Design the hollow arm that joins a drone's hull to one rotor pod. Distances are from the rotor's axis, inward along the arm, in mm.
- Pod: a barrel 72 high, of 57 diameter over its middle 16, curving in to 50 at the top and 52 at the foot; the arm's end must fit round it with 0.2 play.
- Hull: a stub 36 wide × 24 deep outside, ending at 266. From it a spigot runs out to 206, 32.2 × 20.2 at its root and about 29.7 × 19.1 near its tip; allow 0.3 for glue. An M3 thread faces down at 246.
- Two metal rings are bonded inside, centred at 33 (36.0 × 35.2) and 78 (34.6 × 31.6). The motor's seat, 28 wide × 18 deep, reaches in through them to 84. An M3 screw enters each ring from below, into the seat, and its 5.5 head must bear on the ring. The inner ring has another M3 thread on top.
- A speed controller 36 × 23 × 9 lies in a channel in the seat's underside, between 38 and 74. Two 3.2 power leads and a signal lead reach it from the hull.
- Load: 100 N down at the rotor's axis; 27 N up in flight.
- Outdoors, in rain. 600 a year, all alike.

Six hundred identical pieces a year justify a mould, and PA6-GF30 gives the stiffness. A closed tube needs cores, so the inside must open toward both ends. I put a waist of 30 × 22 mm at 103 mm, where two slides meet. From there the arm grows to 36 × 24 at the hull and 40 × 40 at the pod, which also makes room for the rings and the speed controller.

The outside is a rounded octagon with sides drafted 1.5° from the parting line. Walls are 1.6 mm, thickening to 2.1 at the waist.

The highest stress in the bare arm is at the spigot's tip: 100 N × 206 mm over about 1,050 mm³ is 20 MPa, modest for this material. At the waist it is about half that.

The seat screws get 6.1 mm holes, so their heads pass the wall and clamp metal, not plastic. Two 3.4 mm holes take the screws at the root and the inner ring. All four are drilled in a jig after moulding.

The model, in FreeCAD:

```python
"""Arm. The origin is on the rotor's axis at the pod's mid-height; Z is up, and the arm runs inward toward -X."""

import math
import FreeCAD as App
import Part
from FreeCAD import Vector

CLEAR = {2: 2.4, 2.5: 2.9, 3: 3.4, 4: 4.5, 5: 5.5}
SKIN = 1.6
DRAFT = 1.5
BOND = 0.1
ARM = [(18, 40, 40, 9, SKIN), (82, 38, 35, 8, SKIN), (103, 30, 22, 6, 2.1), (266, 36, 24, 7, SKIN)]  # distance from the rotor's axis, width, depth, corner, wall
ARM_ROOT = ARM[3][0]
ARM_SCREW_AT = ARM_ROOT - 20  # a screw locks the bonded arm on its spigot
COLLAR_T = 7
SEAT_SCREW_HOLE = 6.1  # the head of a seat screw passes the arm's wall and bears on its collar
POD_H, POD_D, POD_TOP_D, POD_FOOT_D, POD_BELT = 72, 57, 50, 52, 8
SEAT_POSTS = (-33, -78)
FLIP = App.Rotation(Vector(1, 0, 0), 180)


def pin(d, start, end):
    """A round rod or hole between two points."""
    start, end = Vector(*start), Vector(*end)
    return Part.makeCylinder(d / 2, (end - start).Length, start, end - start)


def arm_row(s):
    """Width, depth, corner and wall of the arm at the distance s from the rotor's axis."""
    a, b = next(((a, b) for a, b in zip(ARM, ARM[1:]) if s <= b[0]), ARM[-2:])
    t = min(max((s - a[0]) / (b[0] - a[0]), 0), 1)
    return [u + t * (v - u) for u, v in zip(a[1:], b[1:])]


def arm_outline(x, width, depth, corner):
    """The arm's rounded octagon; its sides are drafted away from the mould's parting."""
    side = depth / 2 - corner
    quarter = [(width / 2 - side * math.tan(math.radians(DRAFT)), side), (width / 2 - corner, depth / 2)]
    half = [(width / 2, 0), *quarter, *((-y, z) for y, z in reversed(quarter))]
    points = [Vector(x, y, z) for y, z in half] + [Vector(x, -y, -z) for y, z in half]
    radius = 0.6 * corner
    edges = []
    last = points[0]
    for before, point, after in zip(points, points[1:], points[2:] + points[:1]):
        if abs(point.z) < 0.1:
            edges.append(Part.LineSegment(last, point).toShape())
            last = point
            continue
        a = (before - point).normalize()
        b = (after - point).normalize()
        angle = a.getAngle(b) / 2
        reach = radius / math.tan(angle)
        start, end = point + a * reach, point + b * reach
        middle = point + (a + b).normalize() * (radius / math.sin(angle) - radius)
        edges.append(Part.LineSegment(last, start).toShape())
        edges.append(Part.Arc(start, middle, end).toShape())
        last = end
    edges.append(Part.LineSegment(last, points[0]).toShape())
    return Part.Wire(edges)


def arm_length(distances, walls=0):
    """A length of arm through the distances from the rotor's axis, less so many walls all round."""
    sections = []
    for s in distances:
        width, depth, corner, wall = arm_row(s)
        off = walls * wall
        sections.append(arm_outline(-s, width - 2 * off, depth - 2 * off, corner - 0.6 * off))
    return Part.makeLoft(sections, True, True)


ARM_SCREW = App.Placement(Vector(-ARM_SCREW_AT, 0, -arm_row(ARM_SCREW_AT)[1] / 2), FLIP)


def pod_outside(grow=0.0):
    """The half section of the pod's barrel."""
    r, top, foot, z = POD_D / 2 + grow, POD_TOP_D / 2 + grow, POD_FOOT_D / 2 + grow, POD_H / 2

    def arc_middle(end):
        """Radius and height above the belt, halfway along the arc that leaves the belt upright."""
        inward, rise = r - end, z - POD_BELT
        radius = (inward**2 + rise**2) / (2 * inward)
        angle = math.atan2(rise, radius - inward) / 2
        return r - radius * (1 - math.cos(angle)), radius * math.sin(angle)

    top_x, top_rise = arc_middle(top)
    foot_x, foot_rise = arc_middle(foot)
    belt_top, belt_foot = Vector(r, 0, POD_BELT), Vector(r, 0, -POD_BELT)
    corners = [Vector(foot, 0, -z), Vector(0, 0, -z), Vector(0, 0, z), Vector(top, 0, z)]
    edges = [Part.LineSegment(a, b).toShape() for a, b in zip(corners, corners[1:])]
    edges.append(Part.Arc(corners[-1], Vector(top_x, 0, POD_BELT + top_rise), belt_top).toShape())
    edges.append(Part.LineSegment(belt_top, belt_foot).toShape())
    edges.append(Part.Arc(belt_foot, Vector(foot_x, 0, -POD_BELT - foot_rise), corners[0]).toShape())
    return Part.Face(Part.Wire(edges))


def collar_size(k):
    """Width, depth and corner of the front (0) or the inner (1) collar: the arm's inside at the collar's inner face, less the glue gap."""
    width, depth, corner, wall = arm_row(COLLAR_T / 2 - SEAT_POSTS[k])
    off = wall + BOND
    return round(width - 2 * off, 1), round(depth - 2 * off, 1), round(corner - 0.6 * off, 1)


SEAT_SCREWS = [App.Placement(Vector(x, 0, -collar_size(k)[1] / 2), FLIP) for k, x in enumerate(SEAT_POSTS)]
COLLAR_SCREW = App.Placement(Vector(SEAT_POSTS[1], 0, arm_row(-SEAT_POSTS[1] - 3)[1] / 2), App.Rotation())  # on the arm's knee; it locks the bonded inner collar


def arm_moulding():
    distances = [row[0] for row in ARM]
    arm = arm_length(distances).cut(arm_length(distances, 1))
    return arm.cut(pod_outside(2 * BOND).revolve(Vector(0, 0, 0), Vector(0, 0, 1), 360))


arm = arm_moulding()
for place in SEAT_SCREWS:
    arm = arm.cut(pin(SEAT_SCREW_HOLE, (0, 0, -1), (0, 0, 4)).transformed(place.toMatrix()))
for place in (ARM_SCREW, COLLAR_SCREW):
    arm = arm.cut(pin(CLEAR[3], (0, 0, 1), (0, 0, -4)).transformed(place.toMatrix()))

result = arm
Part.show(result)
```
